The front door of a delivery robot is locked low down by a knob, and a link must carry the knob's motion up to hold the door's top corner shut as well, 25 a year. All sizes are from the link's lower pivot in the locked position: a shoulder screw, 6 mm in diameter and 4 mm long, lifts it by 37 mm as the knob locks and swings it 8 mm sideways on the way; a guide with an 8.5 mm bore, 30 mm long, is centred 857 mm up and 15 mm nearer the door; and the fixed lip that it must catch has its lower edge 912 mm up and its back face 19 mm nearer the door. The beam that carries the lip closes the space behind it from 932 mm up. Locking must draw the corner in by 4 mm against about 40 N of seal, and unlocking must free the lip; damp gets in.

The link works as a long push rod with a wedge at its top. I bend it from 8 mm S235 rod and zinc-plate it; bends of 16 mm radius need only simple tools.

- **Lower end:** pressed flat to 3.2 mm, which fits under the 4 mm shoulder, and pierced 6.2 mm for it.
- **Joggle:** 802 mm up, the rod steps 14.9 mm toward the door at 30°. That lines it up with the guide and puts it 0.1 mm behind the lip.
- **Straight run:** about 79 mm between the bends. The guide's 30 mm and the lift of 37 need 67, so no bend enters the bore.
- **Ramp:** the last 16 mm lean 15° away from the lip. As the rod rises they draw the corner in by 16 × sin 15° = 4.1 mm.

The tip ends 928 mm up; as it leans, its upper edge reaches 929.5, which leaves 2 mm below the beam. Lowered by 37 mm, it clears the lip by about 20.

The model, in FreeCAD:

```python
"""Lock rod. The origin is its lower pivot; y points up, and z toward the door. Its ramp rises behind the fixed lip, and draws the door's top corner 4 onto the seal."""

import math
import FreeCAD as App
import Part
from FreeCAD import Vector

HEIGHT = 1800
SHEET = 2
EDGE = 40
LIP_W = 20
LIP_DEPTH = 7
LIP_T = 2
CORNER = EDGE + LIP_W
DOOR_DEPTH = 3
LOCK_Z = 810
LOCK_DEPTH = 16
CAM_T = 4
LEVER_L, LEVER_T, SHOULDER_D, SHOULDER_L = 26, 3, 6, 4  # the lock's lever swings 45 degrees either side of level
LOCK_ROD_D, LOCK_ROD_R, LOCK_ROD_FLAT, JOGGLE_Z, JOGGLE_ANGLE, ROD_RAMP_L, ROD_RAMP_ANGLE = 8, 16, 24, 1630, 30, 16, 15
CLOSE = {5: 5.1, 6: 6.2, 8: 8.2}


def polar(length, angle):
    return length * math.cos(math.radians(angle)), length * math.sin(math.radians(angle))


LEVER_PIN = polar(LEVER_L, 45)
LOCK_BACK = -SHEET - LOCK_DEPTH
LEVER_BACK = LOCK_BACK - CAM_T - LEVER_T
ROD_EYE_DEPTH = SHEET + LEVER_BACK - SHOULDER_L / 2
JOGGLE = DOOR_DEPTH - LIP_DEPTH - LIP_T - 0.1 - LOCK_ROD_D / 2 - ROD_EYE_DEPTH
JOGGLE_Y, ROD_KNEE_Y = (round(z - LOCK_Z - LEVER_PIN[1]) for z in (JOGGLE_Z, HEIGHT - CORNER + 1))
ROD_RAMP = polar(ROD_RAMP_L, -ROD_RAMP_ANGLE)
LOCK_ROD_PATH = [(-LOCK_ROD_FLAT / 2, 0), (JOGGLE_Y, 0), (JOGGLE_Y + JOGGLE / math.tan(math.radians(JOGGLE_ANGLE)), JOGGLE), (ROD_KNEE_Y, JOGGLE), (ROD_KNEE_Y + ROD_RAMP[0], JOGGLE + ROD_RAMP[1])]


def fillet_polyline(points, radius):
    """A wire through the points, with its corners rounded."""
    edges = []
    start = points[0]
    for before, corner, after in zip(points, points[1:], points[2:]):
        a = (before - corner).normalize()
        b = (after - corner).normalize()
        half = a.getAngle(b) / 2
        first = corner + a * (radius / math.tan(half))
        last = corner + b * (radius / math.tan(half))
        middle = corner + (a + b).normalize() * (radius / math.sin(half) - radius)
        edges.append(Part.LineSegment(start, first).toShape())
        edges.append(Part.Arc(first, middle, last).toShape())
        start = last
    edges.append(Part.LineSegment(start, points[-1]).toShape())
    return Part.Wire(edges)


flat, neck = LOCK_ROD_FLAT / 2, LOCK_ROD_FLAT / 2 + 1.2 * LOCK_ROD_D
upright = App.Rotation(Vector(1, 0, 0), 90)

path = fillet_polyline([Vector(0, y, z) for y, z in [(neck, 0)] + LOCK_ROD_PATH[1:]], LOCK_ROD_R)
section = Part.Wire([Part.makeCircle(LOCK_ROD_D / 2)])
section.Placement = App.Placement(Vector(0, neck, 0), upright)
rod = path.makePipeShell([section], True, False)

length, width = 1.96 * LOCK_ROD_D, 0.4 * LOCK_ROD_D
x, y = (length - width) / 2, width / 2
hammered = Part.Wire([
    Part.LineSegment(Vector(x, y, 0), Vector(-x, y, 0)).toShape(),
    Part.Arc(Vector(-x, y, 0), Vector(-length / 2, 0, 0), Vector(-x, -y, 0)).toShape(),
    Part.LineSegment(Vector(-x, -y, 0), Vector(x, -y, 0)).toShape(),
    Part.Arc(Vector(x, -y, 0), Vector(length / 2, 0, 0), Vector(x, y, 0)).toShape(),
])
hammered.Placement = App.Placement(Vector(0, flat, 0), upright)

# the round end of the taper has one arc for each edge of the hammered end
corner = math.degrees(math.atan2(y, x))
angles = [0, 180 - corner, 180 + corner, 360 - corner, 360]
round_end = Part.Wire([Part.makeCircle(LOCK_ROD_D / 2, Vector(0, 0, 0), Vector(0, 0, 1), a, b) for a, b in zip(angles, angles[1:])])
round_end.Placement = App.Placement(Vector(0, neck, 0), upright)

taper = Part.makeLoft([round_end, hammered], True, False)
eye = Part.Face(hammered).extrude(Vector(0, -LOCK_ROD_FLAT, 0))
hole = Part.makeCylinder(CLOSE[SHOULDER_D] / 2, LOCK_ROD_D, Vector(0, 0, -LOCK_ROD_D / 2))

result = rod.fuse([taper, eye]).cut(hole).removeSplitter()
Part.show(result)
```
